The thin bellows of a vacuum switch must be joined to its moving stem and protected from hot metal droplets that come from below. Datum: the top of a collar on the stem, positive upwards.

- Stem: 23.5 mm across above the datum; the collar below it is 27 mm.
- Bellows: 34 mm outside, 25.5 mm inside, with a flat end lip. It stands on this piece and must be centred by it. Its folds must not touch the piece as they move.
- Both joints are brazed vacuum-tight at about 800 °C.
- Room: at least 4 mm clear of a 49 mm ceramic bore; at most 20 mm high, and nothing below the datum.
- Air inside the bellows presses down with 1 bar. The piece moves with the stem at 1 m/s.
- High voltage: no sharp edge may face outwards.
- 30,000 a year. Any sheet comes in stock gauges.

A cup serves as both seat and shade. Its floor has a 23.6 mm hole, 0.1 mm over the stem, and rests on the collar. Inside, the flat floor ends in a corner at about 34.1 mm diameter, which centres the bellows lip. From there the side slopes out at 60° to the full 40 mm, leaving 4.5 mm to the ceramic.

The cup is 15 mm high, so droplets from below strike steel and not the lowest folds. Its rim is rolled inwards through 225° at 1 mm radius. That hides the cut edge and still leaves 1 mm to the bellows.

I choose 304L, 0.46 mm thick: it is light on a moving stem, draws well and brazes to the steel bellows with almost no difference in shrinkage. The cup is drawn, pierced, trimmed and tumbled. Nickel plating lets the braze wet, and the rim is rolled.

CAD program (CadQuery, mm):

```python
"""Bellows shield."""

from math import cos, radians, sin, tan
import cadquery as cq

DOME_SLOPE = 60
CURL = 225
BRAZE_GAP = 0.1  # on the diameter
STOP_D = 23.5
BELLOWS_OD = 34
CUP_D, CUP_H, CUP_T, CUP_CURL_R = 40, 14, 0.46, 1  # bellows shield


def on_arc(centre, radius, angle):
    """The (r, z) point at an angle on an arc."""
    return (centre[0] + radius * cos(radians(angle)), centre[1] + radius * sin(radians(angle)))


BORE_R = (STOP_D + BRAZE_GAP) / 2
LIP_R = (BELLOWS_OD + BRAZE_GAP) / 2
FLOOR_R = LIP_R + 2 * CUP_T * tan(radians(DOME_SLOPE / 2))
DOME_H = (CUP_D / 2 - FLOOR_R) * tan(radians(DOME_SLOPE))

# bend radii on the outer face, and the bend centres
floor_bend, wall_bend = 2 * CUP_T, 10 * CUP_T
floor_centre = (LIP_R, floor_bend)
wall_centre = (CUP_D / 2 - wall_bend, DOME_H + wall_bend * tan(radians((90 - DOME_SLOPE) / 2)))
centre = (CUP_D / 2 - CUP_CURL_R, CUP_H)
normal = DOME_SLOPE - 90  # direction square to the sloping wall

result = (
    cq.Workplane("XZ")
    # outer face, from the bore to the end of the curl
    .moveTo(BORE_R, 0)
    .lineTo(LIP_R, 0)
    .threePointArc(
        on_arc(floor_centre, floor_bend, (normal - 90) / 2),
        on_arc(floor_centre, floor_bend, normal),
    )
    .lineTo(*on_arc(wall_centre, wall_bend, normal))
    .threePointArc(
        on_arc(wall_centre, wall_bend, normal / 2),
        on_arc(wall_centre, wall_bend, 0),
    )
    .lineTo(CUP_D / 2, CUP_H)
    .threePointArc(
        on_arc(centre, CUP_CURL_R, CURL / 2),
        on_arc(centre, CUP_CURL_R, CURL),
    )
    # inner face, back to the bore
    .lineTo(*on_arc(centre, CUP_CURL_R - CUP_T, CURL))
    .threePointArc(
        on_arc(centre, CUP_CURL_R - CUP_T, CURL / 2),
        on_arc(centre, CUP_CURL_R - CUP_T, 0),
    )
    .lineTo(*on_arc(wall_centre, wall_bend - CUP_T, 0))
    .threePointArc(
        on_arc(wall_centre, wall_bend - CUP_T, normal / 2),
        on_arc(wall_centre, wall_bend - CUP_T, normal),
    )
    .lineTo(*on_arc(floor_centre, floor_bend - CUP_T, normal))
    .threePointArc(
        on_arc(floor_centre, floor_bend - CUP_T, (normal - 90) / 2),
        on_arc(floor_centre, floor_bend - CUP_T, -90),
    )
    .lineTo(BORE_R, CUP_T)
    .close()
    .revolve(360, (0, 0, 0), (0, 1, 0))
)
```
